As a slide's carriage nears an end of its stroke, something on it must interrupt the light beam of a fork sensor. Datum: the carriage's side face, y 0 with y positive inward; its two M3 threads at x ±4, z 0.

1. The forks stand in line under the carriage's edge. Their slot is 5 mm wide, its middle at y 2.5, open at the top at z −8.5, floor at z −17.5.
2. The carriage's underside is at z −4.5 and its top at z 9.5. A grease nipple, 7 mm across flats, stands 3 mm proud of the side face at x −13, z 0.
3. At the two ends of the stroke the limit beams stand 10.5 and 12 mm from the carriage's middle. They must still be clear there, yet trip before the buffers, which stand 4.5 and 6.5 mm further on.
4. Nothing may touch a fork at 250 mm/s.

One per slide, 300 a year, in dusty air.

The slot lies inside the carriage's edge while the threads are on its outer face, so a flat plate can't reach it. A strip of 1 mm stainless 304, laser cut and joggled with two bends, does it in one piece and needs no coating.

Width follows from the limits. At 17 mm the edges are 8.5 from the middle, so the beams are cut 2 and 3.5 mm past the stroke, ahead of the buffers by 2.5 and 3 mm. The grease nipple's corners reach x −9 at most, which leaves about 0.5 beside the flag.

The joggle starts just under the carriage and steps in 3 mm at 30°, which puts the blade in the middle of the slot with 2 mm each side. At the top of the fork the sheet is still leaning and about 0.8 remains on the outer side, the tightest place. The blade ends at z −16, 1.5 above the slot's floor. Two 3.4 holes take the screws, and the corners are rounded to R1.

The model, in FreeCAD:

```python
"""Flag. Its face against the table lies on y = 0, its screws on z = 0."""

import math
import FreeCAD as App
import Part
from FreeCAD import Vector

CLEARANCE = {3: 3.4, 4: 4.5, 5: 5.5}
TABLE_W = 80
SIDE_Z = 68.5  # flag screws; this, FLAG_Z and FLAG_JOG_Z are heights above the slide's foot
SHEET_CORNER_R = 1
BEAM_Y = 37.5
FLAG_L = 17
FLAG_T = 1
FLAG_R = 1
FLAG_Z = (52.5, 73)
FLAG_JOG_Z = 63.4
FLAG_ANGLE = 30
FLAG_SCREW_X = 4
YN = Vector(0, -1, 0)


def outline(corners):
    """A face from corners (u, v) or (u, v, radius)."""
    points = [Vector(0, c[0], c[1]) for c in corners]
    bends = []
    for i, (p, c) in enumerate(zip(points, corners)):
        if len(c) < 3:
            bends.append((p,))
            continue
        r = c[2]
        a = (points[i - 1] - p).normalize()
        b = (points[(i + 1) % len(points)] - p).normalize()
        half = a.getAngle(b) / 2
        start = p + a * (r / math.tan(half))
        end = p + b * (r / math.tan(half))
        middle = p + (a + b).normalize() * (r / math.sin(half) - r)
        bends.append((start, middle, end))
    edges = []
    for i, bend in enumerate(bends):
        edges.append(Part.LineSegment(bends[i - 1][-1], bend[0]).toShape())
        if len(bend) == 3:
            edges.append(Part.Arc(*bend).toShape())
    return Part.Face(Part.Wire(edges))


def flag_jog():
    """How far the blade is set in under the table, and how far down that takes."""
    inset = TABLE_W / 2 + FLAG_T / 2 - BEAM_Y
    return inset, inset / math.tan(math.radians(FLAG_ANGLE))


(inset, drop), t, r = flag_jog(), FLAG_T, FLAG_R
bottom, top, knee = FLAG_Z[0] - SIDE_Z, FLAG_Z[1] - SIDE_Z, FLAG_JOG_Z - SIDE_Z
lean = t * math.tan(math.radians(FLAG_ANGLE / 2))

profile = outline([(0, top), (-t, top), (-t, knee - lean, r + t), (inset - t, knee - drop - lean, r), (inset - t, bottom), (inset, bottom), (inset, knee - drop, r + t), (0, knee, r)])
flag = profile.translated(Vector(-FLAG_L / 2, 0, 0)).extrude(Vector(FLAG_L, 0, 0))

corners = [
    e for e in flag.Edges
    if abs(abs(e.CenterOfMass.x) - FLAG_L / 2) < 1e-4
    and min(abs(e.CenterOfMass.z - bottom), abs(e.CenterOfMass.z - top)) < 1e-4
]
flag = flag.makeFillet(SHEET_CORNER_R, corners)

for s in (-1, 1):
    flag = flag.cut(Part.makeCylinder(CLEARANCE[3] / 2, t, Vector(s * FLAG_SCREW_X, 0, 0), YN))

result = flag
Part.show(result)
```
